One life-size man's head, bald and calm, with a fixed face, is shown at close range on a moving cart. It should weigh about half a kilo, as it sits high.

It plugs into a round socket, 100 mm bore, 18.5 mm deep and 106 mm outside. Measure from the socket's axis and rim, with the face toward −y and angles from +x. Three M4 post ends with nuts stand up from the socket's floor on an 88 mm circle at 15°, 135° and 255°, to 11.5 mm below the rim. Three 2.9 × 13 screws come in through the socket's 3 mm wall at 55°, 90° and 125°, 7 mm below the rim. There is 300 mm of height above the rim. Someone may press on the crown with 100 N.

A single head doesn't pay for a mould, so it is printed in PA12 and painted. It is one hollow shell, nominally 3.2 mm thick, and the loose powder runs out through the 86 mm neck opening.

Of the face's relief, the inside follows only the eye sockets. These are sunk 7.5 mm, more than the wall, and would otherwise break through. Nose and lips are simply thicker there. Lids, lips and ears are modelled in relief.

A 99.5 mm spigot, 17 mm long, enters the socket and ends 1.5 mm above its floor. A press on the crown therefore goes through the neck's edge into the socket's rim. Three notches, 11 mm wide and 6.3 mm high, clear the posts' nuts. They are evenly spaced, so the head goes in three ways round, and only the screw holes settle which way the face looks. The screws enter at the nape, out of sight. Bosses inside add 4 mm to the spigot's wall, so each screw has about 10 mm of grip.

The model, in CadQuery:

```python
"""Head."""

import math
import cadquery as cq

BOSS_D = 7
LONG_L = 13
SCREW_PILOT = 2.3
POST_CIRCLE = 88
POST_TURN = 9
LEAD_IN = 0.5
SPIGOT_D, SPIGOT_L, SPIGOT_BORE, SPIGOT_NOTCH, SPIGOT_NOTCH_L, NECK_FLOOR = 99.5, 17, 86, 11, 6.3, 4
NECK_SCREWS, NECK_SCREW_Z, NECK_BOSS = (55, 90, 125), -7, 4  # angles, at the nape; each has a boss inside
HEAD_TURN = -6
HEAD_WALL = 3.2  # one hollow shell
HEAD_RINGS = [
    (0, 0, -53, 0, 53, 53, 2.0, 0),
    (13, 20, -56, 0, 53, 54, 2.0, 0),
    (27, 44, -58, 0, 53, 55, 2.0, 0),
    (40, 68, -60, -2, 55, 56, 2.0, 0.05),  # throat
    (41, 86, -78, -6, 59, 58, 2.2, 0.2),
    (40, 94, -101, -16, 63, 63, 2.5, 0.4),  # jaw
    (48, 102, -109, -18, 66, 66, 2.7, 0.35),
    (60, 110, -109, -18, 70, 68, 2.7, 0.3),  # chin
    (74, 119, -106, -18, 76, 70, 2.7, 0.2),
    (90, 129, -107, -17, 84, 72, 2.7, 0.12),  # mouth
    (110, 141, -105, -15, 94, 75, 2.8, 0.05),
    (131, 154, -102, -10, 102, 77, 2.9, 0.03),  # cheekbones
    (153, 168, -98, -3, 106, 79, 2.9, 0.07),  # eyes
    (175, 185, -101, 4, 107, 80, 2.8, 0.09),  # brows
    (200, 205, -96, 4, 102, 79, 2.6, 0.06),
    (225, 227, -85, 2, 89, 71, 2.4, 0.02),
    (248, 248, -62, 0, 66, 53, 2.2, 0),
    (263, 263, -26, 0, 30, 24, 2.0, 0),
    (263, 263, 0, 0, 0, 0, 2.0, 0),  # crown
]
SECTIONS = [2, 2, 3, 4, 4, 4, 4, 6, 13, 14, 14, 16, 16, 5, 4, 4, 4, 4]  # from each ring to the next
TURNS = [*(1.5 * k for k in range(25)), 38, 41, 45, 50, *range(56, 126, 6), 130, 139, 149, 159, 169, 180]  # from the nose round to the nape
FACE_FROM_Y, FACE_FROM_RING = -45, 4.5
FACE_SWELLS = {
    "brow": (30, 172, 25, 8, 3, -0.01, 2.5),
    "eye socket": (28, 154, 21, 12, 0, 0, -7.5),
    "inner eye corner": (17, 153, 7, 10, 0, 0, -2.5),
    "eyeball": (34, 151.5, 13, 8.5, 0, 0, 6),
    "cheekbone": (48, 128, 18, 14, 20, 0, 3),
    "cheek": (34, 110, 18, 10, -55, 0, 2),
    "cheek hollow": (52, 92, 16, 12, 60, 0, -1.5),
    "smile line": (28, 98, 17, 4, -68, -0.01, -1.3),
    "muzzle": (0, 94, 22, 17, 0, 0, 1.5),
    "mouth corner": (27, 88, 5, 5, 0, 0, -1.5),
    "philtrum": (0, 103, 3.5, 6, 0, 0, -0.5),
    "chin fold": (0, 74, 17, 4.5, 0, -0.01, -1),
    "chin": (9, 58, 12, 11, 0, 0, 1.5),
    "chin cleft": (0, 58, 4.5, 8, 0, 0, -0.4),
}
SIDE_SWELLS = {
    "temple": (-52, 172, 22, 18, 0, 0, -1.5),
    "ear bowl": (-3, 122, 17, 11, 70, 0, -6),
    "behind the jaw": (9, 84, 24, 13, 62, 0, -5),
}
NOSE_ROWS = [(107, 0, 6), (110, 3, 7), (113, 15, 10), (119, 26, 13), (126, 29, 13), (136, 24, 12),
             (148, 15, 11), (160, 7, 11), (170, 2, 13), (184, 0, 15)]  # z, height over the face, half breadth
NOSE_WING = (11, 118, 9, 9, 11)  # x, z, half width, half height, height
EYE = (34, 151, 15, 6, 4, 1.8)  # x, z, half length, opening above and below, thickness of the lids
LID_CREASE = (34, 161, 15, 1.3, 0, -0.02, -0.9)
MOUTH_Z, MOUTH_HALF, UPPER_LIP, LOWER_LIP, CUPIDS_BOW = 89, 27, (5, 3), (7, 4), (3.5, 0.2)  # lips: crest from the mouth's line, height
EAR_RIM = [(3, 155, 83, 80, 79), (13, 151, 85, 81, 79), (18, 140, 86, 84, 80), (17, 125, 85, 84, 80), (11, 110, 83, 82, 79),
           (3, 98, 79, 79, 78), (-6, 90, 75, 76, 76), (-14, 89, 72, 75, 74), (-19, 96, 71, 74, 73), (-19, 109, 73, 75, 74),
           (-17, 122, 75, 78, 78), (-15, 137, 77, 76, 77), (-9, 150, 80, 78, 78)]
EAR_BOWL, EAR_ROOT = (73, -4, 121), 56


def blend(rows, s):
    """The row at s (0 to the last row's number) on the fair curve that the rows guide."""
    k = min(int(s), len(rows) - 2)
    t = s - k
    before = rows[k - 1] if k else [2 * a - b for a, b in zip(rows[0], rows[1])]
    after = rows[k + 2] if k + 2 < len(rows) else [2 * a - b for a, b in zip(rows[-1], rows[-2])]
    shares = ((1 - t) ** 3, 3 * t ** 3 - 6 * t * t + 4, -3 * t ** 3 + 3 * t * t + 3 * t + 1, t ** 3)
    return [sum(w * v for w, v in zip(shares, column)) / 6 for column in zip(before, rows[k], rows[k + 1], after)]


def row_at(rows, z):
    """The blended row whose first size is z."""
    low, high = 0, len(rows) - 1
    while high - low > 1e-4:
        s = (low + high) / 2
        low, high = (s, high) if blend(rows, s)[0] < z else (low, s)
    return blend(rows, low)


def ramp(v, width):
    """A soft step from 0 to 1 at v = 0."""
    return (1 + math.tanh(v / width)) / 2


def swell(u, v, u0, v0, length, breadth, slope, bow, height):
    """A soft, bowed ridge or hollow round (u0, v0)."""
    c, s = math.cos(math.radians(slope)), math.sin(math.radians(slope))
    along, aside = (u - u0) * c + (v - v0) * s, (v - v0) * c - (u - u0) * s
    return height * math.exp(-(along / length) ** 2 - ((aside - bow * along ** 2) / breadth) ** 2)


def nose(x, z):
    if not NOSE_ROWS[0][0] < z < NOSE_ROWS[-1][0]:
        return 0
    _, height, breadth = row_at(NOSE_ROWS, z)
    wing_x, wing_z, wide, high, out = NOSE_WING
    ridge = height * math.exp(-(x / breadth) ** 2.5)
    wing = out * math.exp(-(((x - wing_x) / wide) ** 2 + ((z - wing_z) / high) ** 2) ** 2.5)
    return (ridge ** 4 + wing ** 4) ** 0.25


def eyelids(x, z):
    eye_x, eye_z, length, above, below, lid = EYE
    arch = 1 - ((x - eye_x) / length) ** 2
    opening = ramp(eye_z + above * arch - z, 0.7) * ramp(z - eye_z + below * arch, 0.7) * ramp(arch, 0.1)
    return swell(x, z, *LID_CREASE) - lid * opening


def lips(x, z):
    full = max(1 - (x / MOUTH_HALF) ** 2, 0.02)
    crest, height = UPPER_LIP if z > MOUTH_Z else LOWER_LIP
    if z > MOUTH_Z:
        crest *= 1 - CUPIDS_BOW[1] * math.exp(-(x / CUPIDS_BOW[0]) ** 2)
    rise = abs(z - MOUTH_Z) / (crest * full)
    parting = swell(x, z, 0, MOUTH_Z, MOUTH_HALF, 1.2, 0, 0, -1)
    return parting + height * full * rise * math.exp((1 - rise ** 1.5) / 1.5)


def features(x, z):
    """How far the face stands out from its ring."""
    return sum(swell(side * x, z, *s) for s in FACE_SWELLS.values() for side in (1, -1)) + nose(x, z) + eyelids(x, z) + lips(x, z)


def sockets(x, z):
    """The only features that the inside of the wall follows."""
    return sum(swell(x, z, *FACE_SWELLS[name]) for name in ("eye socket", "inner eye corner"))


def head_point(s, turn, relief):
    """The skin on ring s, so many degrees round from the nose."""
    z_front, z_back, y_front, y_wide, y_back, half, full, taper = blend(HEAD_RINGS, s)
    aside, ahead = math.sin(math.radians(turn)), math.cos(math.radians(turn))
    if ahead > 0:
        r = (abs(aside) ** full + ahead ** full) ** (-1 / full)
        x, y = half * r * aside * (1 - taper * (r * ahead) ** 2), y_wide + (y_front - y_wide) * r * ahead
    else:
        x, y = half * aside, y_wide - (y_back - y_wide) * ahead
    z = z_front + (z_back - z_front) * (y - y_front) / (y_back - y_front)
    outward = sum(swell(y, z, *v) for v in SIDE_SWELLS.values()) * x * abs(x) / half ** 2
    forward = relief(abs(x), z) * ramp(FACE_FROM_Y - y, 12) * ramp(s - FACE_FROM_RING, 0.6)
    return cq.Vector(x + outward, y - forward, z)


def room_point(s, turn):
    """The inside of the wall under head_point."""
    here = head_point(s, turn, sockets)
    inward = (head_point(s + 0.01, turn, sockets) - here).cross(head_point(s, turn + 0.1, sockets) - head_point(s, turn - 0.1, sockets))
    return here + inward.normalized() * HEAD_WALL


def both_sides(half):
    """A whole section from its half at +x, starting at the nape."""
    return [cq.Vector(-p.x, p.y, p.z) for p in half[:0:-1]] + half[:-1]


def levelled(section, z):
    return [cq.Vector(p.x, p.y, z) for p in section]


def skinned(sections):
    return cq.Solid.makeLoft([
        cq.Wire.assembleEdges([cq.Edge.makeSpline(points, periodic=True, parameters=list(range(len(points) + 1)))])
        for points in sections
    ])


def head_skin():
    places = [k + i / n for k, n in enumerate(SECTIONS) for i in range(n)] + [len(SECTIONS) - 0.06]
    return skinned([both_sides([head_point(s, turn, features) for turn in TURNS]) for s in places])


def head_room():
    sections = [both_sides([room_point(k / 3, turn) for turn in range(0, 181, 6)]) for k in range(1, 3 * len(SECTIONS))]
    return skinned([levelled(sections[0], NECK_FLOOR), *sections[1:-1], levelled(sections[-1], sections[-1][0].z)])


def ear():
    """Lofted from its root in the skull, out round the rim, and in over the groove and the fold to the bowl."""
    floor, bowl_y, bowl_z = EAR_BOWL
    ribs = []
    for y, z, rim, fold, groove in EAR_RIM:
        rib = [(0.7, EAR_ROOT), (0.72, rim - 11), (0.92, rim - 6), (1.03, rim - 2), (0.96, rim + 1), (0.86, rim + 1),
               (0.76, groove - 1), (0.64, (groove + fold) / 2), (0.52, fold + 1), (0.4, (fold + floor) / 2), (0.26, floor), (0.1, floor)]
        places = [blend(rib, k / 3) for k in range(3 * len(rib) - 2)]
        ribs.append([cq.Vector(x, bowl_y + (y - bowl_y) * share, bowl_z + (z - bowl_z) * share) for share, x in places])
    return skinned([list(section) for section in zip(*ribs)])


def radial(angle, radius, z):
    """A workplane on a cylinder, with its normal pointing outward."""
    c, s = math.cos(math.radians(angle)), math.sin(math.radians(angle))
    return cq.Workplane(cq.Plane(origin=(radius * c, radius * s, z), xDir=(0, 0, -1), normal=(c, s, 0)))


left_ear = ear()
head = cq.Workplane(obj=head_skin()).union(left_ear).union(left_ear.mirror("YZ")).cut(head_room())

spigot = cq.Workplane("XY").circle(SPIGOT_D / 2).extrude(-SPIGOT_L).edges("<Z").chamfer(2 * LEAD_IN)
notches = (
    cq.Workplane("XY", origin=(0, 0, -SPIGOT_L))
    .polarArray(POST_CIRCLE / 2, POST_TURN - HEAD_TURN, 360, 3)
    .rect(2 * SPIGOT_NOTCH, SPIGOT_NOTCH)
    .extrude(SPIGOT_NOTCH_L)
)
spigot = spigot.cut(notches)  # notches over the posts' nuts; they let the head in three ways round, and the screw holes settle which
for angle in NECK_SCREWS:
    spigot = spigot.cut(radial(angle, SPIGOT_D / 2, NECK_SCREW_Z).circle(SCREW_PILOT / 2).extrude(-LONG_L))

bore = cq.Workplane("XY", origin=(0, 0, NECK_FLOOR + 1)).circle(SPIGOT_BORE / 2).extrude(-2 * SPIGOT_L)
for angle in NECK_SCREWS:
    bore = bore.cut(radial(angle, SPIGOT_BORE / 2 - NECK_BOSS, NECK_SCREW_Z).circle(BOSS_D / 2).extrude(2 * NECK_BOSS))

result = head.union(spigot).cut(bore)
```
